A glass code disc (30 mm outside, 9 mm bore, 1 mm thick) and on it a ring magnet (13 × 7.7 × 1.2 mm) have to be carried on a servo motor's shaft at up to 6000 rpm, without play and without weakening the magnet's field. Heights count from the rear bearing's face: the shaft has a 1:10 taper, 9.5 mm across at 0 and held to ±0.003 mm, which ends at 5 mm with an M3 thread in its end; the disc lies at 7.8 mm or up to 0.2 mm lower, and is shifted by up to 0.1 mm each way to centre it. A lamp housing stands 8.6 mm from the axis up to 5.7 mm and a circuit board lies at 10.8 mm; 60,000 hubs are needed a year.

Ordinary steel would lead the magnet's field away, so I turn the hub from 303 stainless, which is hardly magnetic and cuts freely.

The bore matches the shaft's taper and is held to ±0.005 mm. With the shaft's ±0.003 that moves the disc by 0.008 × 10 = 0.08 mm either way, and I expect tightening to lower it by about 0.1 mm. The nose stops 0.4 mm short of the bearing and the inner floor 0.4 mm short of the shaft's end, so only the taper seats when an M3 screw draws the hub on.

The nose is 15 mm across, which leaves thick walls round the taper and 1.1 mm to the lamp housing. Above the housing a flange of 17 mm carries the disc. The disc's pilot is 8.8 mm, which gives the 0.1 mm each way for centring, and a separate spigot of 7.6 mm takes the magnet. The screw's head sinks into a 6 mm pocket, so the board stays 0.8 mm clear.

The part in build123d (millimetres):

```python
"""Encoder hub. The centre screw draws it onto the shaft's taper, which leaves no play; its steel is not magnetic.

z runs from the motor's mounting face toward the board: the rear bearing's face, from which the heights count, lies at z = 54.5.
"""

import math
from build123d import *

LEAD_IN = 0.3
REAR_BEARING = (10, 26, 8, 15.1)
Z_REAR_BEARING = 46.5
TAPER_D, TAPER = 9.5, 1 / 10  # the encoder's seat, ground between the same centres as the journals
HUB_D, HUB_FLANGE_D, HUB_FLANGE_T, HUB_POCKET, HUB_HOLE, HUB_WALL, HUB_DRAW = 15, 17, 1, 6, 3.4, 1.4, 0.4
Z_DISC = 62.3
DISC = (9, 30, 1)
COUNT_MAGNET = (7.7, 13, 1.2)
MAGNET_PLAY, PILOT_SHORT = 0.1, 0.1  # the counter magnet has a spigot of its own, and lies on the disc, whose pilot ends under it
CENTRING = 0.1  # how far the disc can be moved on its hub, each way, until its tracks run true
Z_SEAT_END = Z_REAR_BEARING + REAR_BEARING[2]
Z_HUB_SCREW = Z_DISC - HUB_FLANGE_T


def taper_radius(z):
    return (TAPER_D - (z - Z_SEAT_END) * TAPER) / 2


def polygon(corners, plane=Plane.XY):
    """A closed outline; a third number at a corner is its radius."""
    with BuildSketch(plane) as sketch:
        Polygon(*[c[:2] for c in corners], align=None)
        for radius in sorted({c[2] for c in corners if len(c) > 2}):
            fillet([v for v in sketch.vertices() if any(c[2:] == (radius,) and math.dist(c[:2], (v.X, v.Y)) < 1e-4 for c in corners)], radius)
    return sketch.sketch


def half_section(corners):
    """An outline of (radius, z) to be revolved about the axis."""
    return polygon(corners, Plane.XZ)


HUB_NOSE, HUB_FLOOR, HUB_END, HUB_PILOT = Z_SEAT_END + HUB_DRAW, Z_HUB_SCREW - HUB_WALL, Z_DISC + DISC[2] + COUNT_MAGNET[2], DISC[0] - 2 * CENTRING
HUB_STEP, HUB_SPIGOT = Z_DISC + DISC[2] - PILOT_SHORT, COUNT_MAGNET[0] - MAGNET_PLAY
HUB_OUTSIDE = [(HUB_D / 2 - LEAD_IN, HUB_NOSE), (HUB_D / 2, HUB_NOSE + LEAD_IN), (HUB_D / 2, Z_HUB_SCREW), (HUB_FLANGE_D / 2, Z_HUB_SCREW), (HUB_FLANGE_D / 2, Z_DISC),
               (HUB_PILOT / 2, Z_DISC), (HUB_PILOT / 2, HUB_STEP - LEAD_IN), (HUB_PILOT / 2 - LEAD_IN, HUB_STEP),
               (HUB_SPIGOT / 2, HUB_STEP), (HUB_SPIGOT / 2, HUB_END - LEAD_IN), (HUB_SPIGOT / 2 - LEAD_IN, HUB_END)]
HUB_INSIDE = [(taper_radius(HUB_NOSE) + LEAD_IN, HUB_NOSE), (taper_radius(HUB_NOSE + LEAD_IN), HUB_NOSE + LEAD_IN), (taper_radius(HUB_FLOOR), HUB_FLOOR), (HUB_HOLE / 2, HUB_FLOOR),
              (HUB_HOLE / 2, Z_HUB_SCREW), (HUB_POCKET / 2, Z_HUB_SCREW), (HUB_POCKET / 2, HUB_END)]

with BuildPart() as part:
    revolve(half_section(HUB_OUTSIDE + HUB_INSIDE[::-1]), Axis.Z)

result = part.part
```
